The blades of a drone's propeller fold by hand for storage. A washer on each side of the blade's root lets it turn, but with enough drag to stay where it is put.

- The blade's root is filled nylon, 18 mm across and 5.4 mm thick. It turns on an 8 mm aluminium post.
- A screw squeezes blade and washers between the hub bar and a cap, both anodised aluminium.
- The post has a 1 mm radius at its foot. A block on the bar, 9.5 mm from the post's axis, has the same radius at its foot. The washer must lie flat between them.
- The post carries the blade's pull; the washer sees only the squeeze.
- Drag should be steady, without grease, in dust and from −10 to 40 °C.
- The hub's height is made to suit the washers.
- 1,440 a year, the same piece above and below.

Steady drag without grease calls for a smooth, tough plastic between nylon and anodised metal. Acetal does this, and it takes up little moisture, so the washers keep their thickness. The blade's nylon root, 5.4 mm of the 7 mm stack, still swells in damp and tightens the squeeze, so the drag is to be checked by hand when the weather changes, and the screw reset if need be. Thread locker keeps that screw from working loose, so each reset needs it fresh, and cured before the next flight.

The two radii set the plan. The bore is 10 mm, which is the post's 8 mm plus 1 mm on each side. The outside is 17 mm, because the block's radius begins 8.5 mm from the axis. That leaves a flat ring of about 148 mm² to share the squeeze.

At 0.8 mm each, the washers above and below the blades add only 1.6 mm to the hub's height. A plain ring has no right or wrong side, so one piece serves above and below. It is laser cut from sheet, which needs no tool.

The part in build123d (millimetres):

```python
"""Blade washer."""

import math
from build123d import *

WASHER_D = 17
WASHER_T = 0.8
PIVOT_D = 8
PIVOT_FILLET = 1  # at the foot of post and block
ON = (Align.CENTER, Align.CENTER, Align.MIN)


def sin(degrees):
    return math.sin(math.radians(degrees))


def cos(degrees):
    return math.cos(math.radians(degrees))


def polar(r, degrees):
    return r * cos(degrees), r * sin(degrees)


diameter = WASHER_D
wall = (WASHER_D - PIVOT_D) / 2 - PIVOT_FILLET
length = WASHER_T
holes = ()

with BuildPart() as part:
    Cylinder(diameter / 2, length, align=ON)
    Hole(diameter / 2 - wall)
    for z, direction, size, both in holes:
        with BuildSketch(Plane((0, 0, z), z_dir=(*polar(1, direction), 0))):
            Circle(size / 2)
        extrude(amount=diameter, both=both, mode=Mode.SUBTRACT)

result = part.part
```
